Design the tread piece for the chain tracks of a 58 kg robot that drives on streets, floors and stairs.

Each piece lies across the track in an aluminium channel 80 mm long and 20.6 mm wide inside, with lips 2.8 mm high. A metal strip, 8 x 1.5 x 78 mm, holds it down. Two 4 mm blind rivets, 25.4 mm apart and centred on the length, come up through the channel's floor. The strip ends up 3 mm above that floor, and the rivets' tails stand 4 mm above the strip. They must never touch the ground.

The next piece follows after 25.4 mm. On a stair's edge two pieces may carry the whole robot, about 280 N each. They must grip wet stone and not mark floors with metal. A robot takes 126, so we need 504 a year, and there is no money for a mould.

Without a mould, the shape has to come from stock. Natural rubber hose gives grip, spring and a hollow for the strip in one section. It is cut against a stop to 80 mm, the channel's length, and pierced in a jig.

The hose is 22 mm outside, and its underside sits between the channel's lips. That leaves 3.4 mm to the next piece on a straight run. The bore is 14 mm and the wall 4 mm. The rivets draw the strip down until the wall under it is squeezed to 3 mm, which holds the hose along nearly its whole length.

The two 4.1 mm holes pass only through the wall that faces the chain. The tread stays whole, and about 8 mm of air remains above the rivets' tails for the hose to flatten on a stair's edge.

The model, in FreeCAD:

```python
"""Main cleat. The hose lies along z with its middle at the origin; y points away from the chain, so the channel is on the -y side. It is drawn round, as it is before the strip squeezes it."""

import FreeCAD as App
import Part
from FreeCAD import Vector

TAB_HOLES = 25.4
MAIN_CLEAT_L = 80
HOSE_D = 22
HOSE_BORE = 14
RIVET_HOLE = 4.1

length = MAIN_CLEAT_L
base = Vector(0, 0, -length / 2)

hose = Part.makeCylinder(HOSE_D / 2, length, base)
bore = Part.makeCylinder(HOSE_BORE / 2, length, base)
rivet_holes = [
    Part.makeCylinder(RIVET_HOLE / 2, HOSE_D, Vector(0, 0, z), Vector(0, -1, 0))
    for z in (-TAB_HOLES / 2, TAB_HOLES / 2)
]

result = hose.cut(bore)
for hole in rivet_holes:
    result = result.cut(hole)

Part.show(result)
```
